- Visible tub of a bedside air unit; it carries pump, valves, sockets and lid. Room: 170 x 130 x 75 mm.
- Datum: centre of the tub on the table, z up, front at -y.
- Pump, 240 g: axis along x at y = 8, z = 26.5; motor 36 mm across from x = -61.5 to -11.5, head 40 mm to x = 16.5. Foam pads and a cable tie hold the motor. It needs air.
- Valves: tabs at z = 12, screws of 2.2 mm at (-10, -11.5), (2, -11.5), (-10, -30.5), (2, -30.5), (-60.6, -14.4), (-51.4, -27.6).
- Lid: oval, 144.6 x 104.6 mm, rim down to z = 56.2; its screw bosses (2.9 mm) end at z = 48, at (±42, ±34). Hands lean on it.
- Front port 37 x 14 mm at x = 0, z = 44; rear power socket, 8 mm thread, at x = 0, z = 32.
- Four stick-on feet, 3 mm high.
- 30,000 a year.

The lid's oval plus a 2.4 mm wall and 0.3 mm of play gives 150 x 110 mm, 62 mm high on its feet. ABS moulds with a good visible surface and takes thread-forming screws. Walls lean by 1 degree; the lower edge has an 11 mm radius.

Four pillars meet the lid's bosses at z = 48 and take its screws from below, so none show on top. Six ribs up the wall end 0.3 mm under the lid's rim and catch it when a hand leans there.

Two cradles carry the padded motor, with two floor slots for the tie between them. A shallow trough gives the pump's head 2 mm of room as the pads settle, and a fin 1 mm from each end stops the pump in a knock. Three floor slots let in air.

Six bosses take the valves. The port and socket openings cross the draw, so two slides form them.

The part in FreeCAD (millimetres):

```python
"""Unit shell."""

import math
import FreeCAD as App
import Part
from FreeCAD import Vector

DRAFT, PIN_DRAFT = 1, 0.6
RIB = 1.2
SMALL_SCREW = 2.2
SMALL_SCREW_L = 6.5
CASE_SCREW = 2.9
PILOT = 0.8  # of the screw's diameter
UNIT_A, UNIT_B, UNIT_TOP = 75, 55, 62  # half axes of the oval, and its height
UNIT_WALL, UNIT_ROUND, RIM_ROUND, FOOT_H = 2.4, 11, 1.4, 3
FLOOR_Z = FOOT_H + UNIT_WALL
PANEL_T, PANEL_SINK, DECK_T, DECK_PLAY = 1, 0.3, 2, 0.3
DECK_Z = UNIT_TOP - PANEL_SINK - PANEL_T - DECK_T  # its underside
PILLAR_AT, PILLAR_TOP, PILLAR_D, PILLAR_WELL = (42, 34), 48, 10, 7
VENT, VENT_X = (2.5, 16), (32, 38, 44)
PORT_Z = 44
INSERT = (37, 14)
INSERT_PROUD = 0.4
POWER_Z, POWER_THREAD, POWER_FLANGE = 32, 8, 10  # socket 5.5 x 2.1
PUMP_AT = (-11.5, 8, 26.5)  # where motor and head meet
MOTOR_D, MOTOR_L, HEAD_D, HEAD_L, PUMP_PORT_Z = 36, 50, 40, 28, 8
PAD_SQUEEZED = 1.4
PAD_X = (-50.5, -19)
CRADLE_X, TIE_X = (PAD_X[0], PAD_X[1] + 4.5), PAD_X[1] - 4  # the tie and the pump's centre of mass lie between the cradles
TIE_SLOT = (5.8, 2.4)
PUMP_STOP = (8, 8, 1)  # length, height, gap to the pump
PUMP_ROOM = 2  # under its head, which sinks as the tie squeezes the pads
DECK_RIB_H = 2.5
LEDGE_TURNS = (0, 68, 112, 180, 248, 292)
LINK = 14
MANIFOLD_AT, MANIFOLD_ARM, MANIFOLD_PITCH = (-33, -30.5, PUMP_AT[2] - PUMP_PORT_Z), 4, 19
SOLENOID_W = 13
SOLENOID_HOLES = [(5, 9.5), (17, 9.5)]
SOLENOID_TAB = 1
VENT_VALVE, VENT_VALVE_HOLE, VENT_VALVE_TURN = (10, -10.5, 6.5), 8, 35  # diameter, bottom and top from its barb; its tab

X_AXIS, Z_AXIS = Vector(1, 0, 0), Vector(0, 0, 1)


def oblong(width, length, radius, z=0):
    """A wire round a rectangle with rounded corners, or round a slot if radius is half the length."""
    x, y = width / 2 - radius, length / 2 - radius
    if y > 1e-6:
        corners = [(x, -y, -90, 0), (x, y, 0, 90), (-x, y, 90, 180), (-x, -y, 180, 270)]
    else:
        corners = [(x, 0, -90, 90), (-x, 0, 90, 270)]
    arcs = [Part.makeCircle(radius, Vector(cx, cy, z), Z_AXIS, start, end) for cx, cy, start, end in corners]
    edges = []
    for arc, following in zip(arcs, arcs[1:] + arcs[:1]):
        edges += [arc, Part.makeLine(arc.Vertexes[-1].Point, following.Vertexes[0].Point)]
    return Part.Wire(edges)


def drafted(width, length, radius, height, z=0, angle=DRAFT):
    """An oblong raised from z (or hung from it, if height is negative), narrowing as it goes."""
    less = abs(height) * math.tan(math.radians(angle))
    root = oblong(width, length, radius, z)
    end = oblong(width - 2 * less, length - 2 * less, radius - less, z + height)
    return Part.makeLoft([root, end], True, True)


def post(d, z0, z1, angle=DRAFT):
    """A round boss or core pin, d across at z0 and narrowing toward z1."""
    height, base, direction = abs(z1 - z0), Vector(0, 0, z0), Vector(0, 0, z1 - z0)
    if angle == 0:
        return Part.makeCylinder(d / 2, height, base, direction)
    return Part.makeCone(d / 2, d / 2 - height * math.tan(math.radians(angle)), height, base, direction)


def pilot(screw, mouth, floor):
    """The cored hole in which a screw forms its thread."""
    return post(PILOT * screw, mouth, floor, PIN_DRAFT)


LEAN = math.tan(math.radians(DRAFT))
PILLARS = [(sx * PILLAR_AT[0], sy * PILLAR_AT[1]) for sx in (-1, 1) for sy in (-1, 1)]
CASE_SCREW_Z = PILLAR_TOP - UNIT_WALL
MANIFOLD, PUMP = Vector(*MANIFOLD_AT), Vector(*PUMP_AT)
MANIFOLD_Y = (MANIFOLD_PITCH / 2, -MANIFOLD_PITCH / 2)
SOLENOIDS = [MANIFOLD + Vector(MANIFOLD_ARM + LINK, y, 0) for y in MANIFOLD_Y]  # the rear valve, the front valve
VENT_VALVE_PLACE = MANIFOLD + Vector(-MANIFOLD_ARM - LINK, MANIFOLD_Y[0], 0)
TAB_Z = -SOLENOID_W / 2
VENT_TAB = App.Placement(Vector(-VENT_VALVE[0] / 2, 0, 0), App.Rotation(Z_AXIS, VENT_VALVE_TURN))
SOLENOID_SCREWS = [*[place + Vector(*hole, TAB_Z + SOLENOID_TAB) for place in SOLENOIDS for hole in SOLENOID_HOLES],
                   *[VENT_VALVE_PLACE + VENT_TAB.multVec(Vector(0, side * VENT_VALVE_HOLE, TAB_Z + SOLENOID_TAB)) for side in (-1, 1)]]
TIE_R = MOTOR_D / 2 + PAD_SQUEEZED


def wall_y(z):
    return UNIT_B - (UNIT_TOP - z) * LEAN


FRONT = App.Placement(Vector(0, -wall_y(PORT_Z) - INSERT_PROUD, PORT_Z), App.Rotation(X_AXIS, 90))  # the insert's face; z points out
REAR = App.Placement(Vector(0, wall_y(POWER_Z) - 0.6, POWER_Z), App.Rotation(X_AXIS, -90))  # the seat of the power socket
POWER_WALL, POWER_PAD = 2.6, (19, 10, 9)


def oval(inset, z0):
    """The unit's tub from z0 up, so far inside its skin, with the rounded lower edge."""
    wires = []
    for z in (z0, UNIT_TOP):
        less = inset + (UNIT_TOP - z) * LEAN
        ellipse = Part.Ellipse(Vector(0, 0, 0), UNIT_A - less, UNIT_B - less).toShape()
        wires.append(Part.Wire([ellipse.translated(Vector(0, 0, z))]))
    tub = Part.makeLoft(wires, True, False)
    return tub.makeFillet(UNIT_ROUND - inset, [e for e in tub.Edges if abs(e.CenterOfMass.z - z0) < 0.01])


def port_cores():
    """The openings for the port insert and for the power socket, each along its own z."""
    width, height = INSERT[0] + 0.5, INSERT[1] + 0.5
    front = drafted(width, height, height / 2, -7, 0, PIN_DRAFT)
    thread = Part.makeCylinder(POWER_THREAD / 2 + 0.15, POWER_WALL, Vector(0, 0, -POWER_WALL))
    flange = Part.makeCone(POWER_FLANGE / 2 + 0.3, POWER_FLANGE / 2 + 0.4, 2)
    return [front.transformed(FRONT.toMatrix()), thread.transformed(REAR.toMatrix()), flange.transformed(REAR.toMatrix())]


def pump_seat():
    return Part.makeCylinder(TIE_R, MOTOR_L, PUMP - Vector(MOTOR_L, 0, 0), X_AXIS)


def ledge(turn):
    """A rib up the wall, on which the deck's rim lands when a hand leans on it."""
    a, b, cos, sin = UNIT_A - UNIT_WALL, UNIT_B - UNIT_WALL, math.cos(math.radians(turn)), math.sin(math.radians(turn))
    rib = drafted(7.6, 2, 0.65, DECK_Z - DECK_RIB_H - DECK_PLAY - FOOT_H, FOOT_H, 0.55)
    rib.rotate(Vector(0, 0, 0), Z_AXIS, math.degrees(math.atan2(a * sin, b * cos)))
    return rib.translated(Vector(a * cos, b * sin, 0))


def pump_stops():
    """Two fins that catch the pump at its ends in a knock."""
    length, height, gap = PUMP_STOP
    fin = drafted(length, RIB + 0.4, 0.5, height + UNIT_WALL, FOOT_H, PIN_DRAFT)
    return [fin.translated(Vector(PUMP_AT[0] + x, PUMP_AT[1], 0)) for x in (HEAD_L + gap + length / 2, -MOTOR_L - gap - length / 2)]


def shell_room():
    """The inside of the tub with a trough under the pump's head, less its ledges, the pump's stops and the pad for the power socket's nut."""
    width, deep, above = POWER_PAD
    foot = REAR.multVec(Vector(0, 0, -POWER_WALL)).y - (POWER_Z - POWER_THREAD / 2) * math.tan(math.radians(PIN_DRAFT))
    pad = drafted(width, deep, 0.5, POWER_Z + above, 0, PIN_DRAFT).translated(Vector(0, foot + deep / 2, 0))
    gap = PUMP_STOP[2]
    trough = Part.makeCylinder(HEAD_D / 2 + PUMP_ROOM, HEAD_L + gap, PUMP - Vector(gap, 0, 0), X_AXIS)
    room = oval(UNIT_WALL, FLOOR_Z).fuse(trough).removeSplitter()
    return room.cut([pad, *map(ledge, LEDGE_TURNS), *pump_stops()])


def pillar_cores():
    """The wells through which the case screws reach the deck, from below."""
    well = [post(PILLAR_WELL, FOOT_H - 1, CASE_SCREW_Z, PIN_DRAFT), post(CASE_SCREW + 0.5, CASE_SCREW_Z, PILLAR_TOP, 0)]
    return [step.translated(Vector(*spot, 0)) for spot in PILLARS for step in well]


part = oval(0, FOOT_H)
part = part.makeFillet(RIM_ROUND, [e for e in part.Edges if abs(e.CenterOfMass.z - UNIT_TOP) < 0.01])
part = part.cut(shell_room())

added = [post(PILLAR_D, FLOOR_Z, PILLAR_TOP, PIN_DRAFT).translated(Vector(*spot, 0)) for spot in PILLARS]
removed = pillar_cores()

rib = drafted(RIB + 0.4, MOTOR_D - 4, 0.5, 12, FLOOR_Z, PIN_DRAFT)
for x in CRADLE_X:
    added.append(rib.translated(Vector(x, PUMP_AT[1], 0)).cut(pump_seat()))

for screw in SOLENOID_SCREWS:
    x, y, z = screw
    added.append(post(2.2 * SMALL_SCREW + 0.2, FLOOR_Z - 0.5, z - SOLENOID_TAB).translated(Vector(x, y, 0)))
    removed.append(pilot(SMALL_SCREW, z - SOLENOID_TAB, z - SMALL_SCREW_L - 0.6).translated(Vector(x, y, 0)))

vent = Part.Face(oblong(VENT[1], VENT[0], VENT[0] / 2, FOOT_H)).extrude(Vector(0, 0, UNIT_WALL))
vent.rotate(Vector(0, 0, 0), Z_AXIS, 90)
for x in VENT_X:
    removed.append(vent.translated(Vector(x, PUMP_AT[1], 0)))  # the pump breathes here

tie_slot = Part.Face(oblong(*TIE_SLOT, 0.4, FOOT_H)).extrude(Vector(0, 0, UNIT_WALL))
for side in (-1, 1):
    # the pump's tie goes round the floor between these two
    removed.append(tie_slot.translated(Vector(TIE_X, PUMP_AT[1] + side * (TIE_R + TIE_SLOT[1] / 2), 0)))

removed += port_cores()

part = part.multiFuse(added).removeSplitter()
result = part.cut(removed)
Part.show(result)
```
